A suspension damper on a tracked robot hangs from a post that stands out from the hull's side. Everything is measured from the wall's outer face: the wall is 4 mm thick with a 16.5 mm hole, and behind it lies a 15 mm plate tapped M16. The damper's eye, 14 mm wide with a 10 mm bore, is centred 76 mm out and swings a few degrees. It pulls or pushes across the post with up to 2.65 kN. A second damper passes between 20 and 56 mm out and leaves 17 mm of radius round the post's axis. The post must be replaceable with a spanner from outside, in mud and water. 400 a year.

This is a cantilever with a spanner face, so I turn it from 30 mm hexagon bar: the first 8 mm keep the hexagon as a foot against the wall, and an M16 stud behind it fills the tapped plate.

The shank is 22 mm. Just past its 3 mm cone at the foot it sees 2,650 N × 65 mm / 1,045 mm³ = 165 MPa, and its 11 mm radius stays clear of the passing damper. To keep the foot seated right out to its corners, the preload must press as hard as the bending lifts: 201 N·m × 566 mm² / 2,600 mm³ is 43.8 kN, or 330 MPa in the stud's 13 mm relief.

The eye's own bore sets the slimmest section that bends, a 9.9 mm journal: 2,650 × 7.1 / 95 gives about 197 MPa. That leaves mild steel little margin, and for the stud C45 falls short too: with the twist of tightening its relief sees about 420 MPa, and even tempered, C45 bar this thick is only sure of 430. So I take 42CrMo4, quenched and tempered to a yield of 750 MPa. The shoulder stands right beside the eye to keep that lever short.

A groove with an 8 mm floor takes a clip that holds the eye. Zinc flake protects the post: electroplating could leave hydrogen in a steel this strong, and the preloaded stud could crack.

CAD program (build123d, mm):

```python
"""Damper post long. Steel 42CrMo4, quenched and tempered to a yield of 750 MPa, for the stud's preload."""

import math
from build123d import *

TRACK_Y = 289
PIN_D = 10
POST_D = 22
POST_HEX = 30
RELIEF_W = 3.15
DAMPER_OFFSET = 19
EYE_W = 14
POST_PAD = (92, 38, 15)
HULL_HALF = 228
HULL_T = 4
WALL_Y = HULL_HALF + HULL_T
PITCH = {3: 0.5, 4: 0.7, 5: 0.8, 6: 1, 8: 1.25, 10: 1.5, 12: 1.75, 16: 2}
RUN = 0.1
WALL_OFFSET = TRACK_Y - WALL_Y


def turned(*corners):
    """Half section of a turned piece, from corners (diameter, z) or (diameter, z, chamfer)."""
    points = [Vector(c[0] / 2, c[1]) for c in corners]
    outline = []
    for k, (corner, p) in enumerate(zip(corners, points)):
        beside = (points[k - 1], points[(k + 1) % len(points)])
        outline += [p + (q - p).normalized() * corner[2] for q in beside] if len(corner) > 2 else [p]
    with BuildSketch(Plane.XZ) as section:
        Polygon(*outline, align=None)
    return section.sketch


def groove(d, root, middle, width):
    """The corners of a groove, in the order of rising z."""
    return [(d, middle - width / 2), (root, middle - width / 2), (root, middle + width / 2), (d, middle + width / 2)]


def stud(d, shoulder, tip):
    """The corners of a threaded end with its DIN 76 relief, from the shoulder to the axis."""
    root, relief = d - 1.5 * PITCH[d], shoulder + math.copysign(RELIEF_W, tip - shoulder)
    return [(root, shoulder), (root, relief), (d, relief), (d, tip, 0.75 * PITCH[d]), (0, tip)]


def eye_seat(shoulder):
    """The end of a pin that carries a damper's eye and a DIN 6799 clip, from its shoulder to the axis."""
    clip = shoulder + EYE_W + 0.2
    return [(PIN_D - RUN, shoulder), *groove(PIN_D - RUN, 8, clip + 0.55, 1.1), (PIN_D - RUN, clip + 4, 0.5), (0, clip + 4)]


def hexagon(across, z=0):
    with BuildSketch(Plane.XY.offset(z)) as outline:
        RegularPolygon(across / 2, 6, major_radius=False)
    return outline.sketch


offset = DAMPER_OFFSET

shoulder = WALL_OFFSET + offset - EYE_W / 2 - 0.1
with BuildPart() as post:
    revolve(turned(*stud(16, 0, -HULL_T - POST_PAD[2])[::-1], (2 * POST_HEX, 0), (2 * POST_HEX, 8), (POST_D, 8, 3), (POST_D, shoulder, 0.5), *eye_seat(shoulder)), Axis.Z)
    extrude(hexagon(POST_HEX), 120, both=True, mode=Mode.INTERSECT)

result = post.part
```
